- Lifts one corner of a 66 g quadcopter; turns anticlockwise seen from above.
- Lift: 0.17 N in hover, at no more than the motor's continuous 1.25 mN m.
- Speed: about 20,000 rpm in hover, 28,000 at most.
- Shaft: plain steel, 1 mm across, standing 4.1 mm above the motor pod's flat roof. The roof is 10.4 mm across and doesn't turn.
- Body parts rise to 0.7 mm above that roof, from 25 mm out.
- The next rotor's axis is 82 mm away. That rotor turns clockwise, on an equal shaft, with a mirror image of this propeller in the same red.
- Owners hit furniture with it and fit a new one by hand, without tools.
- 60,000 a year, plus spares.

Crashes choose the material: PP bends where a stiffer plastic would snap, and it is cheap enough for spares. At 28,000 rpm a blade of about 0.14 g pulls with 18 N. Over the 3.9 mm² at its root that is under 5 MPa, so PP is strong enough.

Two blades span 60 mm, which leaves 22 mm to the next rotor's disc. They are widest, 8.8 mm, at 16 mm radius. The blade angle falls from 22° near the hub to 6° at the tip, because the tip moves faster. The hover torque has to be measured.

The hub is 5 mm across and 7 mm high. Three flats in its bore, 0.9 mm across the grip, crush on the shaft and hold without a screw. The bore ends after 3.5 mm, so the shaft bottoms and keeps the hub 0.6 mm off the roof. The blades clear the body by about 2 mm.

Without a mark, only the slant of the blades would tell it from the clockwise propeller, and an owner can push either onto any shaft. On a clockwise motor this one pushes down and flips the quadcopter at take-off. Both blades therefore carry a raised "A" on top, 3 mm high and 0.2 mm proud, at 14 mm radius; with one on each, the propeller stays in balance. The clockwise propeller's designer is asked for a "B" of the same size in the same place. The letters don't stop a wrong fit, so the owner's leaflet has to show which rotors take which: "A" front left and rear right, "B" on the other two.

The part in FreeCAD (millimetres):

```python
"""Propeller CCW. z = 0 is the hub's underside, 0.6 mm above the pod's roof; MOTOR_TOP and PROP_Z are heights above the floor on which the quadcopter stands."""

import math
import FreeCAD as App
import Part
from FreeCAD import Vector

LEAD_IN = 0.3
MOTOR_TOP = 37
SHAFT_OUT = 5
PROP_Z, HUB_D, HUB_H, BLADE_Z = 38.5, 5.0, 7.0, 3.0
PROP_BORE, PROP_GRIP_D = 1.06, 0.9  # three flats crush on the shaft
BLADE_EDGE, BLADE_CAMBER, BLADE_ROOT_R = 0.5, 0.05, 0.3
BLADE_ROWS = [(1.2, 3.2, 24, 1.3), (6, 5.8, 22, 1.1), (11, 8.2, 18, 1.0), (16, 8.8, 13, 0.9), (21, 8.0, 10, 0.85), (26, 6.2, 7, 0.8), (29, 4.0, 6, 0.72), (30, 2.0, 6, 0.6)]
# A raised A on each blade, seen from above: 3 high, at 14 radius. The clockwise propeller is to get a B
LETTER = [(12.5, -1.5), (13.7, 1.5), (14.3, 1.5), (15.5, -1.5), (14.9, -1.5), (14.66, -0.9), (13.34, -0.9), (13.1, -1.5)]
LETTER_EYE, LETTER_RISE = [(13.54, -0.4), (14, 0.75), (14.46, -0.4)], 0.2
HANDS = (1, -1)
Z_AXIS = Vector(0, 0, 1)


def outline(corners, v_axis=Vector(0, 1, 0)):
    """A polygon of (u, v) or (u, v, corner radius)."""
    points = [Vector(c[0], 0, 0) + v_axis * c[1] for c in corners]
    edges, ends = [], []
    for k, point in enumerate(points):
        if len(corners[k]) > 2:
            radius = corners[k][2]
            a = (points[k - 1] - point).normalize()
            b = (points[(k + 1) % len(points)] - point).normalize()
            half = a.getAngle(b) / 2
            start = point + a * (radius / math.tan(half))
            end = point + b * (radius / math.tan(half))
            middle = point + (a + b).normalize() * (radius / math.sin(half) - radius)
            edges.append(Part.Arc(start, middle, end).toShape())
            ends.append((start, end))
        else:
            ends.append((point, point))
    for k in range(len(points)):
        edges.append(Part.LineSegment(ends[k - 1][1], ends[k][0]).toShape())
    return Part.Face(Part.Wire(Part.sortEdges(edges)[0]))


def turned(profile):
    """A half section (r, z), revolved about z."""
    return outline(profile, Z_AXIS).revolve(Vector(0, 0, 0), Z_AXIS, 360)


def half_turn(shape):
    return shape.rotated(Vector(0, 0, 0), Z_AXIS, 180)


def blade_line(row, hand, rise=0.0, hollow=0.0):
    """Trailing edge, middle and leading edge of a blade's section, rise over its mean line."""
    x, chord, angle, _ = row
    y, z = chord / 2 * math.cos(math.radians(angle)), chord / 2 * math.sin(math.radians(angle))
    return [Vector(x, -hand * y, BLADE_Z - z + rise), Vector(x, 0, BLADE_Z + BLADE_CAMBER * chord + rise + hollow), Vector(x, hand * y, BLADE_Z + z + rise)]


def letter(blade):
    """The blade itself, lifted, within the letter's outline; so the letter follows the blade's top."""
    prism = outline(LETTER).extrude(Vector(0, 0, HUB_H))
    eye = outline(LETTER_EYE).extrude(Vector(0, 0, HUB_H))
    return prism.cut(eye).common(blade.translated(Vector(0, 0, LETTER_RISE)))


hand = 1

sections = []
for row in BLADE_ROWS:
    edge = BLADE_EDGE / 2 / math.cos(math.radians(row[2]))
    upper, lower = (blade_line(row, hand, side * edge, side * (row[3] - BLADE_EDGE) / 2) for side in HANDS)
    sections.append(Part.Wire([
        Part.Arc(*upper).toShape(),
        Part.LineSegment(upper[2], lower[2]).toShape(),
        Part.Arc(*lower[::-1]).toShape(),
        Part.LineSegment(lower[0], upper[0]).toShape(),
    ]))
blade = Part.makeLoft(sections, True, False, False, 8)

r = HUB_D / 2
hub = turned([(0, 0), (r - 0.05, 0, 0.3), (r, BLADE_Z), (r - 0.05, HUB_H, r - 0.2), (0, HUB_H)])
part = blade.fuse([half_turn(blade), hub])
roots = [e for e in part.Edges if isinstance(e.Curve, Part.BSplineCurve) and all(abs(math.hypot(v.X, v.Y) - r) < 0.1 for v in e.Vertexes)]
part = part.makeFillet(BLADE_ROOT_R, roots)

# The bore: a circle with three flats
half = math.pi / 3 - math.acos(PROP_GRIP_D / PROP_BORE)
arcs = []
for k in range(3):
    angles = [k * 2 * math.pi / 3 + turn for turn in (-half, 0, half)]
    arcs.append([Vector(math.cos(a), math.sin(a), 0) * (PROP_BORE / 2) for a in angles])
edges = []
for k in range(3):
    edges.append(Part.Arc(*arcs[k]).toShape())
    edges.append(Part.LineSegment(arcs[k][2], arcs[(k + 1) % 3][0]).toShape())
bore = Part.Face(Part.Wire(edges)).extrude(Vector(0, 0, MOTOR_TOP + SHAFT_OUT - PROP_Z))
part = part.cut(bore)  # the shaft bottoms, which keeps the hub off the pod
part = part.cut(turned([(0, 0), (PROP_BORE / 2 + LEAD_IN, 0), (PROP_GRIP_D / 2 - 0.05, LEAD_IN + 0.1), (0, LEAD_IN + 0.1)]))

mark = letter(blade)
result = part.fuse([mark, half_turn(mark)])  # on both blades, for balance
Part.show(result)
```
